Four 48 V power cables cross a warehouse robot from right to left in one bundle, about 14 mm thick, behind a rocking shaft that must never touch them. This part holds the bundle. The base offers three machined pads, 18 mm across, in a line along the bundle's direction and 40 mm apart, each with an M5 thread 11.5 mm deep in its middle; their top is the datum for height. The bundle's middle should run 62 mm above the pads and 9 mm in front of their line. The shaft's surface is 39 mm further forward, and a gearbox begins 28 mm behind the bundle. Allow for a 50 N tug on the cables. They are fitted with ordinary cable ties. The robot vibrates; the air is dry. One per robot, 1,000 a year.

An angle of thin sheet is enough: a foot on the pads and an upright wall between the cables and the shaft. I cut it from 1.9 mm DC01 and bend it once. It is zinc-plated.

The wall is 108 mm wide and 75 mm high. Its rear face is 16 mm in front of the screws, so the bundle lies against it on the side away from the shaft, which passes 30 mm from its front.

Two tie stations, 80 mm apart, keep the bundle from swinging. Each has two slots, one above the other, with a bridge between them that the tie goes round, so the tie cannot slide along the wall. The upper corners are rounded by 6 mm.

A 50 N tug at 62 mm bends the wall with about 3 Nm, or 48 MPa over its width. Three M5 screws hold the foot, one on each pad.

The part in CadQuery (millimetres):

```python
"""Harness plate, drawn in its place in the robot: z = 0 is the floor and the pads' top is at z = 42; x points to the rear, and the pads' line is at x = 294."""

import cadquery as cq

SIDES = (-1, 1)  # left and right in y; nose and tail in x

THIN = 1.9
SHEET = 3.04
CLEAR = {3: 3.4, 4: 4.5, 5: 5.5, 6: 6.6, 8: 9, 10: 11}
PAD_Z = 42
HARNESS_X, HARNESS_Z, HARNESS_Y, HARNESS_W, HARNESS_BOLT_X = 278, 104, 15, 108, 294
HARNESS_STATIONS = [HARNESS_Y + s * 40 for s in SIDES]
HARNESS_BOLTS = [(HARNESS_BOLT_X, y) for y in (*HARNESS_STATIONS, HARNESS_Y)]
TIE_SLOT = (7, 3.5)


def tie_slots(face, places):
    """Two slots at each place, with a bridge for a cable tie between them."""
    return (
        face.pushPoints([(y, z + s * 5) for y, z in places for s in SIDES])
        .slot2D(*TIE_SLOT)
        .extrude(2 * SHEET, both=True)
    )


x, z = HARNESS_X - THIN, PAD_Z + THIN
top, end = HARNESS_Z + 13, HARNESS_BOLT_X + 9

# Folded sheet with the inside radius THIN
plate = (
    cq.Workplane("XZ", origin=(0, HARNESS_Y, 0))
    .polyline([(x, top), (x, PAD_Z), (end, PAD_Z), (end, z), (HARNESS_X, z), (HARNESS_X, top)])
    .close()
    .extrude(HARNESS_W / 2, both=True)
    .edges(cq.selectors.NearestToPointSelector((HARNESS_X, HARNESS_Y, z)))
    .fillet(THIN)
    .edges("|Y and <X and <Z")
    .fillet(2 * THIN)
    .edges("|X and >Z")
    .fillet(6)
)

bolt_holes = (
    cq.Workplane("XY", origin=(0, 0, PAD_Z))
    .pushPoints(HARNESS_BOLTS)
    .circle(CLEAR[5] / 2)
    .extrude(THIN)
)
slots = tie_slots(
    cq.Workplane("YZ", origin=(HARNESS_X, 0, 0)),
    [(y, HARNESS_Z) for y in HARNESS_STATIONS],
)

result = plate.cut(bolt_holes).cut(slots)
```
